Background: in a window cleaning robot, an upright shaft carries a plastic worm wheel at its top and a wiping disc at its foot. There are two in each robot, 200,000 a year.

Requirements, with heights in mm from the lower bearing's underside:
1. Bearing 688 (8 x 16 x 5) at 0 to 5, and 6800 (10 x 19 x 5) at 10.5 to 15.5. The 688 is pressed on from below after the shaft is in the housing; the 6800 is fitted to the shaft beforehand, also from below.
2. Acetal wheel, moulded on the shaft from 16.6 to 23. The housing's roof is at 24.1.
3. The disc's steel sleeve, from -11 to 0, has a bore of 8.08 with flats 6.58 apart. An M4 x 8 screw with a 1 mm washer must clamp it against the 688's inner ring.
4. Torque 1.6 N m, 2.5 at a stall; axial pull 38 N.
5. Damp air.

Both bearings come on from below, so the diameters grow upward: a journal of 8 mm, a waist of 9.8, a journal of 10 and a head of 12. The 6800 slides over the waist without touching it. The head rests on its inner ring and takes the 38 N pull. The waist's shoulder stops the 688 on its inner ring only.

The shaft is turned from free-cutting steel. The journals are ground 0.005 mm over the bearings' nominal bores for a light press, and the rest is plated against the damp. The head is knurled, so that the moulded wheel can't slip.

Two milled flats, 6.5 mm apart, carry the torque into the sleeve. Taken as a 6.5 mm round with a 4 mm hole, that section sees 54 MPa at a stall, well within the steel's strength. The lower end stops 0.4 mm short of the sleeve's face, so the screw clamps the sleeve and not the shaft. The M4 thread is 8.5 mm deep, and the screw enters it by 6.6.

The model, in build123d:

```python
"""Disc shaft."""

from functools import cache
from build123d import *

WALL = 2
BASE_Z = 21
FLOOR_Z = BASE_Z + WALL
BEARING = (8, 16, 5)
UPPER_BEARING = (10, 19, 5)
JOURNAL_D, UPPER_JOURNAL_D = BEARING[0] + 0.005, UPPER_BEARING[0] + 0.005       # ground to k5; both bearings are pressed on
HUB_DOME_Z = 47.1
SHAFT_D, SHAFT_WAIST, SHAFT_Z, SHAFT_TOP, SHAFT_LEAD_IN, FLATS_AF, FLATS_L, SHAFT_TAP = 12, 9.8, 12.4, HUB_DOME_Z - 0.6, 0.9, 6.5, 10.8, 8.5
LOWER_BEARING_Z, UPPER_BEARING_Z = FLOOR_Z, 33.5
SUB = Mode.SUBTRACT
UP = (Align.CENTER, Align.CENTER, Align.MIN)


def section(*points, plane=Plane.XZ):
    """A closed section through points (r, z) or (r, z, corner radius)."""
    with BuildSketch(plane) as sketch:
        Polygon(*[p[:2] for p in points], align=None)
        for p in points:
            if len(p) > 2:
                fillet(sketch.vertices().sort_by_distance((p[0], p[1], 0))[0], p[2])
    return sketch.sketch


BOSS_TOP = UPPER_BEARING_Z + UPPER_BEARING[2]
SHAFT_STEPS = [z - SHAFT_Z for z in (LOWER_BEARING_Z + BEARING[2], UPPER_BEARING_Z, BOSS_TOP, SHAFT_TOP)]
TAP_DRILL, TAP_DEPTH = 3.3, SHAFT_TAP + 2.5


@cache
def make_disc_shaft():
    """Journals for a 688 and a 6800, a knurled head for the wheel, two flats and an M4 hole for the disc's sleeve.
    z = 0 is the shaft's foot, 10.6 mm below the lower bearing's underside; the constants' heights count from the window pane, with that underside at 23."""
    r, waist, upper, head, (low, middle, high, top) = JOURNAL_D / 2, SHAFT_WAIST / 2, UPPER_JOURNAL_D / 2, SHAFT_D / 2, SHAFT_STEPS
    with BuildPart() as shaft:
        revolve(section((2.2, 0), (r - SHAFT_LEAD_IN, 0), (r, SHAFT_LEAD_IN), (r, low), (waist - 0.2, low), (waist, low + 0.2), (waist, middle - 0.5), (upper, middle), (upper, high),
                        (head - 0.2, high), (head, high + 0.2), (head, top), (0, top),
                        (0, TAP_DEPTH + 1), (TAP_DRILL / 2, TAP_DEPTH), (TAP_DRILL / 2, SHAFT_TAP), (2, SHAFT_TAP), (2, 0.2)), Axis.Z)
        with Locations((0, FLATS_AF / 2 + 1, 0), (0, -FLATS_AF / 2 - 1, 0)):
            Box(SHAFT_D, 2, FLATS_L, align=UP, mode=SUB)
    return shaft.part


result = make_disc_shaft()
```
